This part holds a worm against its wheel in a camera head. Each robot has two such drives, so make 400 a year.

Put the origin on the seat under the worm's middle: x along the worm, y away from the wheel, z up. The worm's axis is at z = 19, the wheel's axis at y = -55. The wheel is 94.5 mm across and 14 mm thick, its middle level with the worm's axis, and it reaches in between the bearings. The worm is 23 mm in diameter and arrives pinned on its shaft, with 6000 bearings (10 x 26 x 8) whose outer faces are 83 mm apart. A cap and a motor plate close the ends, 84 mm apart, with 1 mm of shims between the plate and its bearing.

The seat offers M4 clearance holes at (±18, 16.5). Two 6 mm eccentric pins with 0.4 mm throw, at (±25, 12), set the mesh and must be lockable. An angle sensor sits on the wheel side, with an M3 screw at x = -38 and a 2 mm pin at x = -33, both at z = 33.4.

Stalled, the wheel gives 20 N m at 45 mm radius: 444 N along the worm.

Bearing alignment and a firm mesh matter most, so I mill the carrier from one block of 6061, 84 x 38 x 38 mm. Two 12 mm cheeks hold the bearings, and a 6.5 mm web joins them. The bores graze it by 0.5 mm, which leaves 1.5 mm under the worm.

Both seats are bored right through, in line from one end. The 26 mm bore lets the 23 mm worm slide in on its shaft, so the carrier needs no split. Cap and plate are held by two M4 screws at each end and take the 444 N.

One eccentric turns in a round hole, the other in a slot 1.6 mm longer than its width. As the pins turn, the distance between them changes, and two round holes would jam. An M3 set screw from the back locks each pin.

The M4 threads go through the web, so the carrier is pulled down from below the seat. The sensor's thread and pin hole are in the cheek's front face, square to the bores.

The part in CadQuery (millimetres):

```python
"""Worm carrier. The worm lies along x, the wheel on the -y side. Two eccentrics, in a hole and a slot, set the mesh and take its forces"""

import cadquery as cq

WORM_Z = 19
WHEEL_FACE = 14
CARRIER_HALF, CARRIER_SCREWS, CARRIER_END_SCREWS = 42, [(-18, 16.5), (18, 16.5)], [(-12.5, 5), (12.5, 33)]
DOWEL_FIT = 0.02
ECCENTRICS = [(-25, 12), (25, 12)]
ECCENTRIC_D = 6
THROW = 0.4
ENCODER_RING = (70, 84, 2)
READ_HEAD_GAP = 0.4
READ_HEAD_Z = WORM_Z + WHEEL_FACE / 2 + ENCODER_RING[2] + READ_HEAD_GAP
READ_HEAD_PIN, READ_HEAD_SCREW = [(x, READ_HEAD_Z + 5) for x in (-33, -38)]
PITCH = {3: 0.5, 4: 0.7, 5: 0.8, 6: 1, 8: 1.25}
BEARINGS = {"6204": (20, 47, 14, 28.6), "6005": (25, 47, 12, 32), "6000": (10, 26, 8, 15.1), "7008": (40, 68, 15, 52)}
SEAT_FIT = 0.01


def sunk(face, points, profile):
    """A hole of this (radius, depth) profile at each point of a face."""
    outline = [(0, 0)] + [(r, -depth) for r, depth in profile]
    hole = cq.Workplane("XZ").polyline(outline).close().revolve(360, (0, 0), (0, 1)).val()
    return face.pushPoints(points).eachpoint(lambda loc: hole.moved(loc), True)


def drilled(face, points, diameter, depth):
    return sunk(face, points, [(diameter / 2, 0), (diameter / 2, depth), (0, depth + 0.18 * diameter)])


def tapped(face, points, size, depth):
    """A blind thread is drilled three pitches deeper."""
    core, bottom = (size - PITCH[size]) / 2, depth + 3 * PITCH[size]
    return sunk(face, points, [(size / 2, 0), (size / 2, depth), (core, depth), (core, bottom), (0, bottom + 0.36 * core)])


CARRIER_Y, CARRIER_GAP, CARRIER_WEB = (-17, 21), 60, 6.5
ECCENTRIC_LOCKS = [(x, CARRIER_WEB / 2) for x, _ in ECCENTRICS]

width, middle = CARRIER_Y[1] - CARRIER_Y[0], sum(CARRIER_Y) / 2
carrier = (
    cq.Workplane("XY", origin=(0, middle, 0))
    .box(2 * CARRIER_HALF, width, 2 * WORM_Z, centered=(True, True, False))
    .cut(
        cq.Workplane("XY", origin=(0, middle, CARRIER_WEB))
        .box(CARRIER_GAP, width, 2 * WORM_Z, centered=(True, True, False))
    )
)

# A seat with a lead-in.
carrier = (
    carrier.cut(
        cq.Workplane("YZ", origin=(-CARRIER_HALF, 0, WORM_Z))
        .circle((BEARINGS["6000"][1] - SEAT_FIT) / 2)
        .extrude(2 * CARRIER_HALF)
    )
    .faces("<X or >X")
    .edges("%CIRCLE")
    .chamfer(0.5)
)

read_head_face = cq.Workplane("XZ", origin=(0, CARRIER_Y[0], 0))
carrier = (
    carrier
    .cut(cq.Workplane("XY").pushPoints(CARRIER_SCREWS).circle(4 / 2).extrude(CARRIER_WEB))
    .cut(tapped(cq.Workplane("YZ", origin=(CARRIER_HALF, 0, 0)), CARRIER_END_SCREWS, 4, 8))
    .cut(tapped(cq.Workplane("ZY", origin=(-CARRIER_HALF, 0, 0)), [(z, y) for y, z in CARRIER_END_SCREWS], 4, 8))
    .cut(tapped(read_head_face, [READ_HEAD_SCREW], 3, 7))
    .cut(drilled(read_head_face, [READ_HEAD_PIN], 2 + DOWEL_FIT, 4))
    .cut(cq.Workplane("XY").pushPoints(ECCENTRICS[:1]).circle((ECCENTRIC_D + DOWEL_FIT) / 2).extrude(CARRIER_WEB))
    .cut(
        cq.Workplane("XY")
        .pushPoints(ECCENTRICS[1:])
        .slot2D(4 * THROW + ECCENTRIC_D + DOWEL_FIT, ECCENTRIC_D + DOWEL_FIT)
        .extrude(CARRIER_WEB)
    )
    .cut(
        cq.Workplane("XZ", origin=(0, CARRIER_Y[1], 0))
        .pushPoints(ECCENTRIC_LOCKS)
        .circle(3 / 2)
        .extrude(CARRIER_Y[1] - ECCENTRICS[0][1])
    )
)

result = carrier
```
